Please lay out the plate that holds the monitor and controls of our wafer-pod washer. It is fitted out on the bench and then screwed to the machine's front as one unit. We need 20 a year.

Take the middle of the opening in the machine's skin as datum; sizes are in mm.
- The opening is 476 wide and 536 high. Around it are eight M4 threads, at ±245 and 0 across and ±275 and 0 up, without the middle.
- A keyboard recess has its trim 313 below the datum.
- Monitor: front frame 460 x 285, back 410 x 240, with four M4 threads in the frame's rear, 436 x 200 apart. It weighs 3.4 kg.
- Controls for 22.3 holes: key switch, stop button with a red 38 mushroom head, emergency stop with the same red head and a yellow 48 collar, and two lamps. Their nuts behind are 31 across corners.

Operators wear gloves, and the front is wiped down. An emergency stop must not be confused with its neighbour.

Everything sits on one flat plate, so a single laser cut makes all the openings. It is 3 mm 304, polished, 510 x 570 with corners rounded to 10. It covers the skin's opening by 17 all round and stays 28 above the keyboard's trim.

The monitor sits 5 below the middle. Its opening of 412 x 242 leaves 1 round the back. Four 4.5 holes for its screws lie under the front frame, so no screw shows there.

The three controls that are operated by hand stand in a row 222 below the middle, under the monitor. The emergency stop is at the right end, 92 from the stop button. The listed stop button has the same red 38 mushroom head as the emergency stop: only the yellow collar would tell them apart, and no gap cures that. So the controls' designer is asked for a flat black stop button with the same contact, at most 30 across in front. It fits the same 22.3 hole, and the plate must not be fitted out with the red one. Between the collar and the black button there are at least 92 - 24 - 15 = 53, so a gloved hand meets one at a time. The two lamps are above the monitor, where an arm does not hide them.

All nuts fit inside the skin's opening; the outer lamp's is closest, with 2.4 to spare.

The part in CadQuery (millimetres):

```python
"""Console plate."""

import cadquery as cq


def span(size, middle=0):
    return (middle - size / 2, middle + size / 2)


def grid(xs, ys):
    """All points of those coordinates."""
    return [(x, y) for x in xs for y in ys]


PLATE_W = 510
PLATE_H = 570
PLATE_T = 3
PLATE_SCREWS = [p for p in grid((-245, 0, 245), (-275, 0, 275)) if p != (0, 0)]
MONITOR_Y = -5
MONITOR_BACK = (410, 240)
MONITOR_HOLES = grid(span(436), span(200, MONITOR_Y))
PLATE_CONTROLS = {"Key switch": [(30, -222)], "Stop button": [(118, -222)], "Emergency stop": [(210, -222)], "Power lamp": [(170, 215), (220, 215)]}  # the stop button is to be flat and black, unlike the emergency stop
CONTROL_HOLE = 22.3  # IEC 60947-5-1
CLEAR = {3: 3.4, 4: 4.5, 5: 5.5, 6: 6.6, 8: 9, 10: 11, 12: 13.5}


window = (
    cq.Workplane("XY", origin=(0, MONITOR_Y, 0))
    .rect(MONITOR_BACK[0] + 2, MONITOR_BACK[1] + 2)
    .extrude(PLATE_T)
    .edges("|Z")
    .fillet(3)
)

plate = (
    cq.Workplane("XY")
    .rect(PLATE_W, PLATE_H)
    .extrude(PLATE_T)
    .edges("|Z")
    .fillet(10)
    .cut(window)
)
plate = (
    plate.faces(">Z")
    .workplane(origin=(0, 0, PLATE_T))
    .pushPoints(PLATE_SCREWS + MONITOR_HOLES)
    .hole(CLEAR[4])
)
plate = (
    plate.faces(">Z")
    .workplane(origin=(0, 0, PLATE_T))
    .pushPoints([p for places in PLATE_CONTROLS.values() for p in places])
    .hole(CONTROL_HOLE)
)

result = plate
```
